- Closes the drain spout under a spray tank and carries the suction elbow.
- Datum: the spout's rim, on its axis, z away from the tank.
- Neck: male thread 50 x 3 mm from z −1 to −13, then a 50 mm foot whose face is at z −17.5.
- Gasket: 49 mm outside, 35 mm inside, 2 mm thick, squeezed to 1.7 on the rim.
- Elbow: an M16 stud, 16 mm long, passes through the cap. Its sealing washer takes 1.2 mm outside; a strainer with a 12 mm nut takes the inside.
- Removed by hand, in wet gloves, to clean the strainer.
- Load: up to 6 N from liquid and air pressure, and tugs on the hose.
- Farm chemicals. 150 a year.

The stud sets the top's thickness: 16 − 12 − 1.2 leaves 2.8 mm, so the top is 2.5 mm and the nut keeps its full thread. A 16.5 mm hole passes the stud.

PP withstands the chemicals and machines well. At 150 a year an unscrewing mould can't be justified, so the cap is turned from rod and then fluted.

Inside the top, a relief of 50.4 mm diameter and 5 mm depth holds the gasket central and gives the threading tool its run-out. The thread below it is 10.5 mm long and engages the neck for about three turns. The cap is 18 mm high; closed, its rim stops 3.7 mm short of the neck's foot, so the gasket always seats first.

The outside is 58 mm, with 24 flutes 1 mm deep for wet gloves. They leave 3 mm of wall outside the thread's 50 mm diameter and stop 5 mm short of the open rim, which stays a full ring.

CAD program (FreeCAD, mm):

```python
"""Outlet cap. The inside of its top is at z = 0; closed, that lies 1.7 mm outside the spout's rim, the brief's datum. z points away from the tank."""

import FreeCAD as App
import Part
from FreeCAD import Vector

LEAD_IN = 0.5
FLUTE_DEPTH = 1
NECK_D = 50
LID_D, LID_H, LID_EDGE, LID_FLUTES, LID_FLUTE_R, LID_FLUTE_L = 58, 18, 1.5, 24, 3, 13
LID_WALL = 2.5
LID_RELIEF_D = 50.4
LID_RELIEF_L = 5
OUTLET_HOLE = 16.5


def lathed(*points):
    """A half section (radius, z) to revolve about Z."""
    corners = [Vector(r, 0, z) for r, z in points]
    return Part.Face(Part.makePolygon(corners + corners[:1]))


hole = OUTLET_HOLE

outer, bore, relief, rim = LID_D / 2, NECK_D / 2, LID_RELIEF_D / 2, LID_WALL - LID_H
section = lathed((hole / 2, 0), (relief, 0), (relief, -LID_RELIEF_L), (bore, -LID_RELIEF_L), (bore, rim + LEAD_IN), (bore + LEAD_IN, rim), (outer - LEAD_IN, rim), (outer, rim + LEAD_IN),
                 (outer, LID_WALL - LID_EDGE), (outer - LID_EDGE, LID_WALL), (hole / 2, LID_WALL))
part = section.revolve(Vector(0, 0, 0), Vector(0, 0, 1), 360)

flute = Part.makeCylinder(LID_FLUTE_R, LID_FLUTE_L, Vector(outer + LID_FLUTE_R - FLUTE_DEPTH, 0, LID_WALL - LID_FLUTE_L))
flutes = [flute.rotated(Vector(0, 0, 0), Vector(0, 0, 1), i * 360 / LID_FLUTES) for i in range(LID_FLUTES)]

result = part.cut(flutes).removeSplitter()
Part.show(result)
```
